Drips and spills run down a warm metal tube and would follow it through the deck of an instrument. This part turns them away.
- Datum: the deck's top face on the tube's axis.
- Tube: 32 mm outside, smooth, 42 mm high above the deck, up to 50 °C.
- Hole in the deck: 37 mm. Liquid must land at least 10 mm outside its edge.
- The next tube stands 80 mm away and may carry one too.
- It holds by itself, and is pulled off with wet gloves whenever the deck is lifted.
- Culture medium and alcohol touch it.
- 280 a year; there is money for one simple mould.

Sealing on a plain tube without a clamp asks for something elastic, so the collar is silicone, pressed in a mould. Its bore is 31.2 mm on a 32 mm tube. That 2.6% of stretch holds and seals it, along a ring only 2.5 mm high, so it still slides by hand.

Below the ring a cone with a 1.8 mm wall spreads from 42 to 66 mm across, over a height of 22 mm. It is steep enough for liquid to run off, and its foot stands 14.5 mm outside the hole's edge. Neighbours keep 14 mm between them.

Two tabs, 20 mm wide, reach 31 mm from the axis at the top, where fingers get under them. They run into the ring with 6 mm radii, so that pulling doesn't start a tear. The hollow cone opens downward and frees its core; the outside parts in two halves through the tabs.

CAD program (CadQuery, mm):

```python
"""Collar."""

import math
import cadquery as cq

TUBE_D = 32
COLLAR_D, COLLAR_TOP, COLLAR_H, COLLAR_RIM = 66, 42, 26, 1.5
TAB_W, TAB_R, TAB_T, TAB_BLEND = 20, 31, 2.5, 6
COLLAR_WALL, COLLAR_GRIP = 2, 0.8

under = COLLAR_H - TAB_T
inner_top, inner_foot = COLLAR_TOP / 2 - COLLAR_WALL, COLLAR_D / 2 - COLLAR_WALL
tab_y, to_ring, to_tab = TAB_R - TAB_W / 2, COLLAR_TOP / 2 + TAB_BLEND, TAB_W / 2 + TAB_BLEND
blend_y = (to_ring ** 2 - to_tab ** 2 + tab_y ** 2) / (2 * tab_y)
blend_x = math.sqrt(to_ring ** 2 - blend_y ** 2)

# where the blend arcs touch the ring and the tab
ring_x, ring_y = (c * COLLAR_TOP / 2 / to_ring for c in (blend_x, blend_y))
tab_end_x = blend_x * TAB_W / 2 / to_tab
tab_end_y = tab_y + (blend_y - tab_y) * TAB_W / 2 / to_tab

top = (
    cq.Workplane("XY", origin=(0, 0, under))
    .moveTo(ring_x, -ring_y)
    .threePointArc((COLLAR_TOP / 2, 0), (ring_x, ring_y))
    .tangentArcPoint((tab_end_x, tab_end_y), relative=False)
    .threePointArc((0, TAB_R), (-tab_end_x, tab_end_y))
    .tangentArcPoint((-ring_x, ring_y), relative=False)
    .threePointArc((-COLLAR_TOP / 2, 0), (-ring_x, -ring_y))
    .tangentArcPoint((-tab_end_x, -tab_end_y), relative=False)
    .threePointArc((0, -TAB_R), (tab_end_x, -tab_end_y))
    .tangentArcPoint((ring_x, -ring_y), relative=False)
    .close()
    .extrude(TAB_T)
    .faces(">Z").edges().fillet(1)
)
skirt = (
    cq.Workplane("XZ")
    .polyline([
        (inner_foot, 0), (COLLAR_D / 2, 0), (COLLAR_D / 2, COLLAR_RIM),
        (COLLAR_TOP / 2, under), (inner_top, under), (inner_foot, COLLAR_RIM),
    ])
    .close()
    .revolve(360, (0, 0, 0), (0, 1, 0))
)
bore = cq.Workplane("XY").circle((TUBE_D - COLLAR_GRIP) / 2).extrude(COLLAR_H)

result = top.union(skirt).cut(bore)
```
